Three glass-fibre leaf springs carry the tray of a vibratory feeder. They are clamped at both ends, and must not rub on each other or on metal where they bend. Design the spacer that goes between them and on both outer sides of the pack: four at each end, eight per feeder, 4,800 a year.

Taking the middle bolt as datum:
- Three M8 bolts stand in a row across the leaf, at −20, 0 and 20 mm.
- The leaves are 63.5 mm wide, and 1.8, 1.8 and 1.6 mm thick.
- The clamp bar is 63.5 × 16 mm, centred on the bolts, and 8 mm thick. The leaves bend freely from its edge.
- Each bolt is 35 mm long with a 2 mm washer, and needs at least 12 mm of thread behind the pack. It is tightened to 20 N m.

The leaves flex 1.4 mm each way at 60 Hz, in food dust, at 5 to 40 °C.

Each spacer holds two faces apart and must not yield under the bolts. Phenolic laminate is hard enough, and keeps metal off the leaves at the edge where they start to bend. It is routed from sheet, which needs no tool of its own.

The outline is the clamp's, 63.5 × 16 mm, so every leaf starts to bend at the same line. The three holes are 8.5 mm, for M8 bolts.

At 20 N m a bolt pulls with about 20 / (0.2 × 0.008) = 12,500 N. Three of them press on 846 mm², which is 44 MPa.

The thickness is 1 mm. The leaves bend alike, so they keep that gap as they move. Four spacers, leaves, clamp and washer add up to 19.2 mm and leave 15.8 mm of bolt for the thread. With 2 mm spacers only 11.8 mm would be left, under the 12 mm needed.

CAD program (build123d, mm):

```python
"""Leaf spacer."""

from build123d import *

CLAMP_H = 16
SPACER_T = 1
LEAF_W = 63.5
LEAF_CORNER_R = 0.5
SPRING_BOLT_YS = (-20, 0, 20)
M4, M5, M6, M8 = 4, 5, 6, 8
CLEARANCE = {M4: 4.5, M5: 5.5, M6: 6.6, M8: 8.5}

with BuildPart() as spacer:
    with BuildSketch():
        RectangleRounded(LEAF_W, CLAMP_H, LEAF_CORNER_R)
        with Locations(*[(y, 0) for y in SPRING_BOLT_YS]):
            Circle(CLEARANCE[M8] / 2, mode=Mode.SUBTRACT)
    extrude(amount=SPACER_T)

result = spacer.part
```
